A stereo camera on a robotic mower needs a shade over its housing against sun and rain. The housing is 116 mm wide and 51 mm long; its top is 300 mm above the lawn at the front and falls 1.5° to the rear. The top is flat for 19 mm each side of the middle, then falls to 295 mm at 56 mm out. Two lenses look forward, 43 mm each side of the middle and 285 mm up, and their view must stay free. The camera gives off 5 W through the metal housing. Nothing may stand higher than 340 mm. Loads are hose jets and knocks from hands and twigs; 30,000 a year are wanted.

A shade lying flat on the housing would pass the sun's heat straight into it. I hold the roof off on three ribs, so air can pass between.

The part is moulded in ASA, which keeps its colour and toughness in sunlight. The roof is 1.8 mm thick and 127 mm wide, so it overhangs the housing by 6 mm each side. At the front it stands only 3 mm ahead, well above the lenses, and stays out of their view. The falling wings shed water to the sides. The raised middle is level across and falls 5.6° toward the front, so most of its water drips off the front edge, between the lenses.

The ribs are 1.5 mm thick and stand at the middle and 14 mm to each side, on the flat of the housing's top. They grow from about 2 mm high at the front to 6.5 mm at the rear, and are bonded down, so the housing needs no holes. The highest point is 307.5 mm above the lawn.

CAD program (CadQuery, mm):

```python
"""Visor. z = 0 is the lawn and x = 0 the middle; the front points to -y, and the housing's front face lies at y = -133."""

import math
import cadquery as cq

HEAD_Y = (-133, -82)
HEAD = [(26, 268, 30), (54, 275, 6), (58, 286, 12), (56, 295, 4), (24, 300, 60)]


def tan(degrees):
    return math.tan(math.radians(degrees))


def both(half):
    """A half outline, from front to rear on the +x side, and its mirror image."""
    return [*half, *((-p[0], *p[1:]) for p in reversed(half) if p[0])]


def outline(corners, z=0, inset=0):
    """An anticlockwise outline through corners (x, y, radius), moved inward by inset."""
    points = [cq.Vector(x, y, 0) for x, y, r in corners]
    path = cq.Workplane("XY", origin=(0, 0, z))
    for k, (p, c) in enumerate(zip(points, corners)):
        r = c[2]
        a, b = (points[k - 1] - p).normalized(), (points[(k + 1) % len(points)] - p).normalized()
        m, n = cq.Vector(a.y, -a.x, 0), cq.Vector(-b.y, b.x, 0)  # inward normals of the two sides
        half = a.getAngle(b) / 2
        start = p + a * (r / math.tan(half)) + m * inset
        middle = p + (a + b).normalized() * (r / math.sin(half) - r) + (m + n).normalized() * inset
        end = p + b * (r / math.tan(half)) + n * inset
        path = path.lineTo(start.x, start.y) if k else path.moveTo(start.x, start.y)
        path = path.threePointArc((middle.x, middle.y), (end.x, end.y))
    return path.close().val()


def slab(corners, z0, z1, draft=1, inset=0):
    """The outline at z0, drawn to z1 with draft."""
    wires = [outline(corners, z0, inset), outline(corners, z1, inset + abs(z1 - z0) * tan(draft))]
    return cq.Workplane(obj=cq.Solid.makeLoft(wires, True))


VISOR = [(61, -136, 3), (64, -96, 5), (52, -79, 4), (24, -78, 2), (18, -86, 2)]


def visor_roof(drop):
    """All that lies under the visor's top: wings that fall to each side of a raised middle."""
    rows = [(-150, 302.6, 29, 302.2), (-136, 303.2, 27, 302.4), (-92, 307.5, 19, 304), (-66, 305, 16, 301)]
    sections = []
    for y, top, half, wing in rows:
        points = both([(90, 270), (90, wing - 12), (58, wing - 4.6), (half + 7, wing), (half, top)])
        sections.append(cq.Wire.makePolygon([cq.Vector(x, y, z - drop) for x, z in points], close=True))
    return cq.Workplane(obj=cq.Solid.makeLoft(sections, True))


# bonded to the housing
top = cq.Plane(origin=(0, HEAD_Y[0], HEAD[-1][1]), xDir=(1, 0, 0), normal=(0, tan(1.5), 1))
ribs = (
    cq.Workplane("XY", origin=(0, 0, 306))
    .pushPoints([(x, -111) for x in (-14, 0, 14)])
    .rect(1.5, 34)
    .extrude(-11, taper=0.6)
    .cut(cq.Workplane(top).rect(500, 500).extrude(-90))
)

visor = (
    slab(both(VISOR), 290, 310, 0.55, 0.1)
    .intersect(visor_roof(0))
    .cut(visor_roof(1.8).cut(ribs))
)

result = visor
```
